A patrol robot's rear bumper slides on two stems that pass through its plastic skirt. Design the piece that guides one stem and seats its return spring.

Distances run along the stem from the spring's inner end, positive toward the bumper.
- Skirt: 3 mm wall with a 16 mm hole along the stem's axis; the wall slants about 20 degrees to a square cut. On the stem's axis the wall's inner face lies at +4 mm. The piece goes in from inside.
- Stem: 8 mm in diameter, thickening to 12 mm at +17 mm.
- Stroke: 7 mm inward.
- Stop: a pad of 14 mm on the stem's end rests on the piece at -6 mm.
- Spring: 11 mm outside, 17 mm long as fitted, 0.77 N/mm, preloaded by 6 mm.
- Dry indoor use with dust; 200 pieces a year.

One small piece has to be bearing, spring cup and end stop. I print it in PA12 from powder: it slides dry on the stem, and 200 a year don't call for a mould.

The inner part is a 20 mm flange, 6 mm thick, so its back meets the stop pad at -6 mm. It is 4 mm wider than the hole and can't pull through. Its 8.6 mm bore leaves 0.3 mm round the stem over the full 6 mm, with a small lead-in at the spring's end.

A 15.8 mm plug runs 9 mm outward into the hole. The slanted wall meets the flange at one edge only, so the bond relies on this plug. Inside it a 12.6 mm cup holds the 11 mm spring and leaves a 1.6 mm wall. At full stroke the stem's thick part comes to +10 mm, 1 mm clear of the cup's rim. The spring then presses with 0.77 x 13 = 10 N, which the floor carries easily.

CAD program (CadQuery, mm):

```python
"""Bumper guide. Goes into the skirt from inside, up to its shoulder; the pad on the boss's end stops on its back"""

import cadquery as cq

BOSS_D = 8
BUMPER_HOLE = 16
GUIDE_D, GUIDE_L, GUIDE_CUP = 20, 6, (12.6, 9)  # the cup's floor guides the boss, and a spring stands in it

guide = (
    cq.Workplane("XY")
    .circle(GUIDE_D / 2)
    .extrude(-GUIDE_L)
    .faces(">Z")
    .workplane()
    .circle((BUMPER_HOLE - 0.2) / 2)
    .extrude(GUIDE_CUP[1])
    .faces(">Z")
    .edges()
    .chamfer(0.5)
    .faces(">Z")
    .workplane()
    .cboreHole(BOSS_D + 0.6, GUIDE_CUP[0], GUIDE_CUP[1])
)
guide = guide.edges(cq.selectors.RadiusNthSelector(0)).edges(">Z").chamfer(0.3)

result = guide
```
